Three bolted joints carry the exhaust of a gas engine from the turbine to the muffler. They are turbine to bellows, bellows to pipe, and pipe to muffler. One gasket design should seal all three, which makes 1,800 a year.

From the pipe's axis: the flanges are 136 mm across, with four M8 bolts on a 112 mm circle, 90° apart. The pipes are 76 mm outside, and the widest of them is 73 mm inside. Some of the flanges are 8 mm plate, welded to their pipe and not machined afterwards, so expect them to be slightly out of flat.

The gas is at about 635 °C at full load. Its pressure is low, 8.5 kPa at most, but a leak would blow hot gas into the enclosure. The joints heat and cool with every run, and the one at the turbine shakes with the engine. A fitter must be able to place the gasket with the pipes already in position.

Heat rules the choice, not pressure. Over the 76 mm bore, 0.0085 N/mm² × 4,540 mm² pushes the flanges apart with only 39 N. At 635 °C rubber and ordinary fibre sheet would burn out, so the gasket is mica sheet.

It is 1.5 mm thick, to bed into flanges that are not quite flat after welding.

The gasket covers the whole flange, 136 mm across, with four 9 mm holes for the M8 bolts. A narrow ring inside the bolts would seal too, but it would have to be held central by hand, and the flanges could bend over its edge. Here the bolts locate it. Between the bore and each hole 13.5 mm of material remains as the sealing land.

The 76 mm bore stays 1.5 mm back from the inside of the widest pipe, so no edge stands in the stream to fray. A rule die cuts the outline and all the holes in one stroke.

CAD program (FreeCAD, mm):

```python
"""Exhaust gasket."""

import math
import FreeCAD as App
import Part
from FreeCAD import Vector

EXHAUST_D = 76
EXHAUST_FLANGE_D = 136
EXHAUST_CIRCLE = 112
GASKET_T = 1.5
CLEAR = {4: 4.5, 4.8: 5.1, 5: 5.5, 6: 6.6, 8: 9, 10: 11, 12: 13.5}  # clearance hole for each fastener size; only M8 is used here


def polar(radius, angle):
    return (radius * math.cos(math.radians(angle)), radius * math.sin(math.radians(angle)))


def around(circle, count, start=0, at=(0, 0)):
    return [(at[0] + u, at[1] + v) for u, v in (polar(circle / 2, start + 360 * k / count) for k in range(count))]


part = Part.makeCylinder(EXHAUST_FLANGE_D / 2, GASKET_T)
bores = [Part.makeCylinder(EXHAUST_D / 2, GASKET_T)]
bores += [Part.makeCylinder(CLEAR[8] / 2, GASKET_T, Vector(x, y, 0)) for x, y in around(EXHAUST_CIRCLE, 4, 45)]

result = part.cut(bores)
Part.show(result)
```
